- One of two walls that carry a tilted rotary drive on a moving table. Weight counts, because the table accelerates with it.
- Datum: wall's outer face x = 0 (inward positive), housing's front y = 0, table top z = 0.
- Base plate: top at z = 8, with M5 screws from below at x = 6, y = 30 and 125.
- The drive's mounting plate ends at x = 12. Its upper face lies in a plane that rises 45° rearward from (y, z) = (0, 82.5); M5 threads in its end at (26.5, 100.5) and (58.3, 132.4).
- Sheet covers lie flat on the outer face, with M3 screws at (14, 22), (14, 64), (48, 55), (135, 55), (92, 144) and (135, 144). Their roof is at z = 154.5, with 1.6 mm inside bends.
- Load: half of 45 N for drive and work, plus 5.4 N m of drive torque.
- 300 a year.

The wall sets the drive's 45° and its squareness to the base, so I mill it from 6061-T6 plate, with the foot's threads drilled in a jig.

The mounting plate fixes the thickness at 12 mm. That also gives the M5 foot screws 3.5 mm of metal at each side. The wall is 150 long, which takes both foot screws and the rear cover screws. Its top edge slopes at 45° from z = 82.5, flush with the drive's upper face, then runs level at 152.9, which is 1.6 under the roof and clears the inside bends.

The mounting plate's screws are countersunk, because the covers lie flat on this face. The six M3 cover threads go right through.

The load is light for a plate this thick, so a 52 × 92 window with 12 mm corners takes out about 0.15 kg.

CAD program (build123d, mm):

```python
"""Left wall."""

import math
from build123d import *

PITCH = {3: 0.5, 4: 0.7, 5: 0.8, 6: 1.0, 8: 1.25}
CLEAR = {3: 3.4, 4: 4.5, 5: 5.5, 6: 6.6, 8: 9.0}
BEND_R = 1.6
UP = (0, 0, 1)
DOWN = (0, 0, -1)
RIGHT = (1, 0, 0)
BACK = (0, 1, 0)
ROTARY_BASE_T = 8
ROTARY_H = 154.5
WALL_T, WALL_L, WALL_FRONT, TILT = 12, 150, 82.5, 45
WALL_FOOT_HOLES, WALL_SKIN_HOLES = (30, 125), [(48, 55), (135, 55)]
WALL_WINDOW, WALL_WINDOW_AT = (52, 92), (96, 74)
SHIELD_HOLES = [(14, 22), (14, 64)]
TOP_HOLES = [(92, 144), (135, 144)]
HUB_UP_SLOPE = 66.5
FACE_T = 12
FACE_HOLES_Y = (-35, 10)
FACE_ON_WALL = Pos(0, 0, WALL_FRONT) * Rot(TILT, 0, 0) * Pos(0, HUB_UP_SLOPE, 0)


def seat(point, out):
    """A place on a face, with its z pointing out of the work."""
    return Location(Plane(point, z_dir=out))


def on_x(points, x):
    return [(x, y, z) for y, z in points]


def outline(points, plane=Plane.XY):
    """A sketch through corners (x, y) or (x, y, radius)."""
    with BuildSketch() as sketch:
        with BuildLine():
            Polyline([p[:2] for p in points], close=True)
        make_face()
        for x, y, radius in (p for p in points if len(p) == 3):
            fillet(sketch.vertices().sort_by_distance((x, y, 0))[0], radius)
    face = sketch.face()
    return plane * (face if face.normal_at().Z > 0 else -face)


def turned(profile):
    """A solid of revolution about z from (diameter, z) corners."""
    with BuildPart() as part:
        revolve(outline([(d / 2, z) for d, z in profile], Plane.XZ), Axis.Z)
    return part.part


def put(solid, points, out=UP, mode=Mode.ADD):
    with Locations([seat(p, out) for p in points]):
        add(solid, mode=mode)


def holes(profile, points, out):
    """Holes of a (diameter, depth) profile, sunk from the points against the direction out."""
    put(turned([(0, 0), *((d, -depth) for d, depth in profile)]), points, out, Mode.SUBTRACT)


def drill(d, depth, points, out=UP):
    holes([(d, 0), (d, depth), (0, depth)], points, out)


def tap(d, depth, points, out=UP):
    """Blind threads, with the tap drill's run-out and point under them."""
    core, floor = round(d - PITCH[d], 1), depth + 2 * PITCH[d]
    holes([(d, 0), (d, depth), (core, depth), (core, floor), (0, floor + core / 2 * math.tan(math.radians(20)))], points, out)


def countersink(d, depth, points, out=UP):
    """For ISO 10642 heads."""
    head = 2.24 * d
    holes([(head, 0), (CLEAR[d], (head - CLEAR[d]) / 2), (CLEAR[d], depth), (0, depth)], points, out)


def window(size, radius, depth, points, out=UP, across=RIGHT):
    """Openings with round corners; size[0] lies along across."""
    for point in points:
        with BuildSketch(Plane(point, x_dir=across, z_dir=out), mode=Mode.PRIVATE) as opening:
            RectangleRounded(*size, radius) if radius < min(size) / 2 else SlotOverall(max(size), min(size), rotation=90 * (size[1] > size[0]))
        extrude(opening.sketch, -depth, mode=Mode.SUBTRACT)


def at(place, x=0, y=0, z=0):
    """A point of a frame, in the wall's coordinates."""
    return tuple(round(v, 4) for v in (place * Pos(x, y, z)).position)


FACE_SCREWS = [at(FACE_ON_WALL, 0, y, -FACE_T / 2)[1:] for y in FACE_HOLES_Y]
SLOPE_RUN = (ROTARY_H - WALL_FRONT) / math.tan(math.radians(TILT))
hand = -1

out, top = (hand, 0, 0), ROTARY_H - BEND_R
with BuildPart() as wall:
    extrude(outline([(0, ROTARY_BASE_T), (WALL_L, ROTARY_BASE_T), (WALL_L, top), (SLOPE_RUN - BEND_R, top), (0, WALL_FRONT)], Plane.YZ), -hand * WALL_T)
    window(WALL_WINDOW, 12, WALL_T, [(0, *WALL_WINDOW_AT)], out, BACK)
    countersink(5, WALL_T, on_x(FACE_SCREWS, 0), out)
    drill(3, WALL_T, on_x(SHIELD_HOLES + TOP_HOLES + WALL_SKIN_HOLES, 0), out)
    tap(5, 12, [(-hand * WALL_T / 2, y, ROTARY_BASE_T) for y in WALL_FOOT_HOLES], DOWN)

result = wall.part
```
